We need the rail on which a tape feeder is pushed, by hand from the rear, into a T-slot of the machine's table. Lengths run forward from the table's rear end. The slot takes a neck 6 mm wide and a foot 9 x 2 mm, 5 mm deep in all. The feeder's frame stands on the table; its flat underside ends at 165 mm and has M2.5 threads, 6.5 mm deep, at 6.5, 78.5 and 130.5 mm. The feeder overhangs the table. Its own 15 N, about 130 mm behind the table's end, and a reel's 6 N, 366 mm behind, lift the nose with 15 x 130 + 6 x 366 = 4,100 N·mm. A 50 N sideways knock at the reel loads the rail's rear end with 50 x 530 / 165 = 160 N. Static must drain from frame to table through the rail. Quantity: 4,000 a year.

The rail guides the feeder, holds its nose down and earths it. I mill it from 303 stainless bar, which cuts freely and needs no coating that would insulate it.

The 6 mm neck runs from 0.5 to 165 mm. A sideways knock turns the feeder about the table, and the longer the neck, the smaller the force at its ends.

The 9 x 2 mm foot is needed only where the feeder lifts, so it covers the front, from about 72 mm on. Even if it bears only at its rear end, it takes 4,100 / 72 = 57 N.

Over the last 5 mm both widths narrow by 1 mm a side, to 4 and 7 mm, so the operator finds the slot without seeing it.

Three M2.5 screws are countersunk from below, because the slot leaves no room for heads. The rear neck also has two cross slots and a countersunk M2 hole.

The part in build123d (millimetres):

```python
"""Slide rail. The T rail that runs in the slot of the machine's table; its top lies on y = 0, its middle on z = 0.
x runs forward, and x = 0 lies 82.5 ahead of the table's rear end."""

from math import radians, tan
from build123d import *

def anticlockwise(outline):
    area = sum(a[0] * b[1] - b[0] * a[1] for a, b in zip(outline, [*outline[1:], outline[0]]))
    return list(outline) if area > 0 else list(outline)[::-1]


CLEAR = {1.6: 1.8, 2: 2.2, 2.5: 2.7, 3: 3.2, 4: 4.3}
SUNK_HEAD = 2.24  # ISO 10642 head, in diameters
STEP = -86
POST = 82.5
CUTTER_R = 3.5
SEAT_FROM = STEP + 4
RAIL_X, RAIL_FOOT_FROM, RAIL_H, RAIL_FOOT_H = (SEAT_FROM, POST), -10, 5, 2
RAIL_NECK = 6
RAIL_FOOT = 9
RAIL_SCREWS, RAIL_SLOTS, RAIL_SLOT_H, RAIL_STUD, RAIL_LEAD_IN = [-76, -4, 48], [(-37, 8), (-19, 5)], 2.5, -53, (5, 1)
CUT = Mode.SUBTRACT


def profile(outline):
    corners = anticlockwise(outline)
    with BuildSketch() as sketch:
        with BuildLine():
            radii = [p[2] if len(p) > 2 else 0 for p in corners]
            if any(radii):
                FilletPolyline([p[:2] for p in corners], radius=radii, close=True)
            else:
                Polyline([p[:2] for p in corners], close=True)
        make_face()
    return sketch.sketch


def circles(places, d):
    with BuildSketch() as sketch:
        with Locations(*[p[:2] for p in places]):
            Circle(d / 2)
    return sketch.sketch


def prism(shape, w0, w1, draft=0, plane=Plane.XY):
    """An outline or a sketch extruded from level w0 to w1, narrowing by draft on the way."""
    sketch = profile(shape) if isinstance(shape, list) else shape
    with BuildPart() as solid:
        extrude(sketch, abs(w1 - w0), dir=(0, 0, 1))
    pieces = [s.draft(s.faces().filter_by(Axis.Z, reverse=True), Plane.XY, draft) if draft else s for s in solid.solids()]
    return [plane.offset(w0).location * (s if w1 > w0 else s.mirror(Plane.XY)) for s in pieces]


def pad(shape, w0, w1, draft=0, plane=Plane.XY):
    add(prism(shape, w0, w1, draft, plane))


def pocket(shape, w0, w1, draft=0, plane=Plane.XY):
    add(prism(shape, w0, w1, draft, plane), mode=CUT)


def holes(places, d, w0, w1, draft=0, plane=Plane.XY):
    """Holes that open at w0 and are d across at w1."""
    pocket(circles(places, d + 2 * abs(w1 - w0) * tan(radians(draft))), w0, w1, draft, plane)


def turning(section):
    """A section of (radius, z) corners revolved about z."""
    with BuildPart() as solid:
        revolve(Plane.XZ * profile(section), Axis.Z)
    return solid.part


def countersinks(places, m, w0, w1, plane=Plane.XY):
    """Clearance holes from w0 to w1, sunk at w0 for ISO 10642 heads."""
    head, hole, way = SUNK_HEAD * m / 2, CLEAR[m] / 2, 1 if w1 > w0 else -1
    tool = turning([(0, w0), (head, w0), (hole, w0 + way * (head - hole)), (hole, w1), (0, w1)])
    add([plane.location * Pos(*p) * tool for p in places], mode=CUT)


def rail_plan(start, width):
    (length, taper), end, half = RAIL_LEAD_IN, RAIL_X[1], width / 2
    return [(start, -half), (end - length, -half), (end, taper - half), (end, half - taper), (end - length, half), (start, half)]


with BuildPart() as rail:
    pad(rail_plan(RAIL_X[0], RAIL_NECK), 0, RAIL_H, plane=Plane.XZ)
    with BuildSketch() as foot:
        add([profile(rail_plan(RAIL_X[0], RAIL_NECK)), profile(rail_plan(RAIL_FOOT_FROM - CUTTER_R, RAIL_FOOT))])
        add(circles([(RAIL_FOOT_FROM - CUTTER_R, side * (RAIL_NECK / 2 + CUTTER_R)) for side in (-1, 1)], 2 * CUTTER_R), mode=CUT)  # the cutter's run-out
    pad(foot.sketch, RAIL_H - RAIL_FOOT_H, RAIL_H, plane=Plane.XZ)
    countersinks([(x, 0) for x in RAIL_SCREWS], 2.5, RAIL_H, 0, plane=Plane.XZ)
    with BuildSketch() as slots:
        for x, length in RAIL_SLOTS:
            with Locations((x, -RAIL_H / 2)):
                SlotOverall(length, RAIL_SLOT_H)
    pocket(slots.sketch, -RAIL_NECK / 2, RAIL_NECK / 2)
    holes([(RAIL_STUD, -RAIL_H / 2)], 2, -RAIL_NECK / 2, RAIL_NECK / 2)
    pocket(circles([(RAIL_STUD, -RAIL_H / 2)], 2 * SUNK_HEAD), RAIL_NECK / 2, RAIL_NECK / 4, 45)  # the M2 screw's head lies flush with the neck

result = rail.part
```
